A prosthetic thumb swings by hand about an upright axis, on a block held between two lugs. Design the pivot that joins block and lug; one goes in from below and one from above, and both should be the same piece.

Along the axis, from the lower lug's outer face: lower lug 0 to 5 mm, block 6.5 to 24.5, upper lug 26 to 29.2. The lugs are aluminium with 4.98 mm reamed holes. The block has bronze bushes of 5.03 mm bore, which reach from 0.9 mm outside its faces to 3.5 mm inside.

The thumb's motor lead runs down the lower pivot in a nylon sleeve of 3.1 mm outside diameter. Side load is up to 250 N on either pivot, and the swing is 75°. Sweat reaches it. We need 400 a year.

Both ends can be served by a hollow, headed pin: 5 mm outside, pressed 0.02 mm into the lug and running with 0.03 mm of play in the bush. The 3.2 mm bore takes the lead's sleeve.

The thicker lug sets the length. At 9.5 mm under the head, the pivot leaves 3.9 mm in the lower bush. The bevelled end takes 0.3 mm of that, for 250/(5 x 3.6) = 14 MPa. From above it passes right through its bush and still ends inside the block.

The worst bending is at the upper lug, where the bush's middle lies 2.8 mm from the face. That is 250 x 2.8 = 700 N mm on a tube of 10.2 mm³, or 69 MPa, which 303 stainless carries. It also cuts cleanly. The sulphur that helps it do so lets sweat pit it sooner than 304, so the pivot runs in grease.

A head 7 mm across and 0.8 mm thick stops the pressing at the right depth, and a bevelled end starts it. The piece is turned, drilled and parted off in one chucking.

The model, in CadQuery:

```python
"""Swivel pivot. Hollow, for the thumb's lead.
z = 0 is the head's seat on the lug's outer face, and the shank points down, as in the upper lug; the lower pivot goes in the other way up."""

import cadquery as cq

LEAD_IN = 0.3
PIVOT_D, PIVOT_BORE, PIVOT_L, PIVOT_HEAD = 5, 3.2, 9.5, (7, 0.8)

PIVOT_R = PIVOT_D / 2
PIVOT_OUTSIDE = [(PIVOT_R - LEAD_IN, -PIVOT_L), (PIVOT_R, LEAD_IN - PIVOT_L), (PIVOT_R, 0), (PIVOT_HEAD[0] / 2, 0), (PIVOT_HEAD[0] / 2, PIVOT_HEAD[1])]

pivot = (
    cq.Workplane("XZ")
    .polyline([(PIVOT_BORE / 2, -PIVOT_L), *PIVOT_OUTSIDE, (PIVOT_BORE / 2, PIVOT_HEAD[1])])
    .close()
    .revolve(360, (0, 0, 0), (0, 1, 0))
)

result = pivot
```
